The transporter's hydraulic tank is an open box of thin sheet, 800 x 330 mm outside; its end plates stand 5 mm proud and are 342 mm wide. It needs a stiff top edge that a removable lid can be screwed down on, over a 2 mm oil-proof gasket. With the pump set and fittings on it, the lid weighs about 63 kg. A strainer, a filter and a level switch hang from it into the tank. They reach 312 mm from the tank's middle lengthwise and 130 mm across, and must lift out with the lid. A battery stands 206 mm from the tank's long middle line. The oil stays 37 mm below the top edge. Lid and gasket will be drilled to your pattern. Ten a year.

Sheet walls can't hold threads or keep a gasket flat, so the rim is a flat frame of 8 mm S235. At that thickness M8 screws get one diameter of thread, enough for a lid that rests by its own weight and has no pressure under it.

The frame is 824 x 354 mm outside. It overlaps the end plates by 6 to 7 mm, which leaves a ledge for the weld, and it stays 29 mm from the battery. The opening is 740 x 266 mm with 20 mm corners, so the strainer passes with 3 mm to spare.

Sixteen tapped holes go round it, 128 mm apart along the sides and one at each end, close enough to press the gasket evenly. They break through inside the walls, but above the oil. The frame is laser-cut, tapped in a jig and welded on.

The part in OpenSCAD (millimetres):

```openscad
// Tank rim.

$fn = 96;

TANK = [800, 330, 340];
TANK_LID_T = 8;
TANK_OPENING = [740, 266];
TANK_SCREWS = [
    for (k = [-3:3], s = [-1, 1]) [128 * k, s * 148],
    for (s = [-1, 1]) [s * 384, 0]
];
TANK_SCREW_D = 8;

module rounded_rectangle(w, h, r) {
    offset(r = r)
        square([w - 2 * r, h - 2 * r], center = true);
}

module tank_top() {
    rounded_rectangle(TANK[0] + 24, TANK[1] + 24, 8);
}

module tank_rim_blank() {
    difference() {
        tank_top();
        rounded_rectangle(TANK_OPENING[0], TANK_OPENING[1], 20);
    }
}

linear_extrude(height = TANK_LID_T)
    difference() {
        tank_rim_blank();
        for (spot = TANK_SCREWS)
            translate(spot)
                circle(d = TANK_SCREW_D);
    }
```
